The carriage of a rodless air cylinder slides along the top of an anodised aluminium barrel on two of these strips, which keep metal off metal.

- Groove in the carriage's underside: dovetail, 5.2 mm wide at the mouth, 6.6 mm at the roof, 2.5 mm deep, 230 mm long, open at both ends. End pieces close it after fitting.
- The carriage must run 1 mm above the barrel.
- Load: a 40 kg head, shared by two strips, at up to 0.5 m/s over 250 mm.
- Grease at assembly only; cardboard dust; -10 to +70 °C, assembled at 20 °C.
- To be replaced on site, without glue.
- 2,000 a year.

Acetal slides well on anodised aluminium with little grease. One section for the full length makes this an extrusion, sawn off and skimmed to height.

The height follows from the groove: 2.5 mm inside plus 1 mm showing is 3.5 mm. The dovetail is 6 mm wide at the back and 4 mm at the running face. That leaves 0.3 mm a side, so the strip slides in by hand from the end but can't drop out.

Two running faces of 4 × 228.5 mm carry 392 N at 0.2 MPa, which is very little for acetal.

The length is 1.5 mm less than the groove. Between 20 and 70 °C acetal outgrows aluminium by about 228.5 × 50 × 0.000087 = 1.0 mm, so the strip never jams against the end pieces.

CAD program (OpenSCAD, mm):

```openscad
// Bearing strip.

$fn = 96;

CARRIAGE_L = 230;
STRIP_W = 4;
STRIP_BACK = 6;
STRIP_H = 3.5;
STRIP_L = CARRIAGE_L - 1.5;  // room to grow when hot

// A dovetail, standing on the barrel's deck.
module strip_section() {
    foot = STRIP_W / 2;
    back = STRIP_BACK / 2;
    polygon([[-foot, 0], [foot, 0], [back, STRIP_H], [-back, STRIP_H]]);
}

module strip() {
    rotate([90, 0, 90])
        linear_extrude(height = STRIP_L, center = true)
            strip_section();
}

strip();
```
